Three small motors in a robot vacuum cleaner need a 10-tooth pinion each, 600,000 a year, and one part should fit all of them. The motors have knurled 2 mm shafts that stand out 7 mm, the first 1.5 mm of it inside a boss; two drive a 36-tooth nylon wheel at 11.5 mm centres, which lies 2.1 to 4.1 mm from the motor's face, and one drives a 54-tooth nylon wheel at 16 mm centres, 4.7 to 6.7 mm from the face. Teeth are module 0.5 at 20 degrees, those of the wheels shifted in by 0.35 module, speed reaches 8,500 rpm, and a stalled motor gives 3 mN m.

One pinion can serve both gearboxes if its teeth run over its full length and it is simply pressed on to a different depth. I make it 4 mm long: twice the width of the wheels, with more length to grip the shaft.

The bore is 1.98 mm on a 2 mm shaft. The hub is stretched by 1%, and the knurl carries the torque. A lead-in at both ends means that it can't be put on the wrong way round.

With ten teeth a standard profile would be undercut, so I shift it out by 0.35 module. The root circle is then 4.1 mm, which leaves 1.06 mm of material round the bore. A stalled motor loads the teeth with 3 / 2.5 = 1.2 N. It is moulded in acetal, since both wheels are nylon.

The part in build123d (millimetres):

```python
"""Pinion. z = 0 is its end away from the motor; the other end lies 2.1 mm from the motor's face
with the 36-tooth wheel, and 3 mm from it with the 54-tooth wheel."""

from functools import cache
from math import acos, cos, pi, radians, sin, tan
from build123d import *

DRAFT = 1.0
PRESSED = 1.98
MODULE, PRESSURE, SHIFT, ADDENDUM, BACKLASH = 0.5, 20, 0.35, 0.9, 0.1
Z_PINION = 10
PINION_L = 4
CUT = Mode.SUBTRACT
CENTRE = [(0, 0)]


def lean(rise, angle=DRAFT):
    return abs(rise) * tan(radians(angle))


def bore(places, d, low, high, mouth=0.25, draft=0.0):
    """Bores for shafts, with a lead-in at both ends; d holds at the low end."""
    wide = d / 2 + lean(high - low, draft)
    with BuildSketch(Plane.XZ) as section:
        Polygon((0, low), (d / 2 + mouth, low), (d / 2, low + mouth), (wide, high - mouth), (wide + mouth, high), (0, high), align=None)
    core = revolve(section.sketch, Axis.Z, mode=Mode.PRIVATE)
    with Locations(*places):
        add(core, mode=CUT)


def involute(angle):
    return tan(angle) - angle


def tooth_angle(teeth, shift, r, thinned=BACKLASH / 2):
    """Half the angle that a tooth takes up at the radius r."""
    pitch_r, pressure = MODULE * teeth / 2, radians(PRESSURE)
    thick = MODULE * (pi / 2 + 2 * shift * tan(pressure)) - thinned
    return thick / (2 * pitch_r) + involute(pressure) - involute(acos(min(1, pitch_r * cos(pressure) / r)))


@cache
def gear_outline(teeth):
    """Involute teeth, one of them on +x. Pinions are shifted out and wheels in."""
    shift = SHIFT if teeth == Z_PINION else -SHIFT
    pitch_r = MODULE * teeth / 2
    root, tip = pitch_r + MODULE * (shift - 1.25), pitch_r + MODULE * (shift + ADDENDUM)
    foot = max(pitch_r * cos(radians(PRESSURE)), root + 0.15)

    def flank(r, side):
        angle = side * tooth_angle(teeth, shift, max(r, foot))
        return r * cos(angle), r * sin(angle)

    with BuildSketch() as tooth:
        with BuildLine():
            Polyline(flank(foot, 1), flank(root - 0.3, 1), flank(root - 0.3, -1), flank(foot, -1))
            for side in (-1, 1):
                ThreePointArc(flank(foot, side), flank((foot + tip) / 2, side), flank(tip, side))
            Line(flank(tip, -1), flank(tip, 1))
        make_face()
    with BuildSketch() as s:
        Circle(root)
        with PolarLocations(0, teeth):
            add(tooth.sketch)
    return s.sketch


def teeth_between(teeth, low, high):
    extrude(gear_outline(teeth).moved(Pos(0, 0, low)), high - low, dir=(0, 0, 1))


with BuildPart() as pinion:
    teeth_between(Z_PINION, 0, PINION_L)
    bore(CENTRE, PRESSED, 0, PINION_L)

result = pinion.part
```
